An amplifier box stands on the hot flat side of a press motor, and the slit under it has to be closed against dust and splashes without carrying much heat into the box. The box's underside is 24 x 60 mm with 1.5 mm corners, and open over 19 x 44 mm in its middle. Two nylon spacers, 6 mm across, lie 26 mm either side of the centre on the long axis and hold the box exactly 2 mm off the motor; screws through them do the clamping. The electronics inside need the middle of the opening, 16 x 38 mm, left free. Plan for 400 a year.

The spacers take the screws' force, so the seal only has to fill a 2 mm slit and press lightly on both faces. Closed-cell foam does that, keeps water out and insulates. At 3 mm thick it is squeezed by a third, which also takes up paint and small unevenness.

The outline copies the box, 24 x 60 mm, so nothing sticks out. The window is 17 x 40 mm, which leaves a strip 3.5 mm wide along the sides: it covers the box's 2.5 mm wall and laps 1 mm inside it. The window's corners have a 2 mm radius, which clears the corners of the 16 x 38 mm that must stay free by 0.2 mm; a 3 mm radius, like that of the box's own opening, would reach 0.2 mm into them. Two 6 mm holes fit round the spacers and place the gasket while the box is put on.

A flat frame like this is laser-cut from sheet, with no die to pay for at 400 a year.

CAD program (CadQuery, mm):

```python
"""Box gasket."""

import cadquery as cq

BOX_W = 24
BOX_L = 60
BOX_R = 1.5
BOX_SCREWS = [(0, 26), (0, -26)]  # M3
SPACER_D = 6
WINDOW_R = 2  # 3 would reach into the 16 x 38 that must stay free
GASKET_T, WINDOW_W, WINDOW_L = 3, 17, 40  # the spacers let the foam be squeezed by a third

window = (
    cq.Workplane("XY")
    .rect(WINDOW_W, WINDOW_L)
    .extrude(GASKET_T)
    .edges("|Z")
    .fillet(WINDOW_R)
)
spacers = (
    cq.Workplane("XY")
    .pushPoints(BOX_SCREWS)
    .circle(SPACER_D / 2)
    .extrude(GASKET_T)
)

result = (
    cq.Workplane("XY")
    .rect(BOX_W, BOX_L)
    .extrude(GASKET_T)
    .edges("|Z")
    .fillet(BOX_R)
    .cut(window)
    .cut(spacers)
)
```
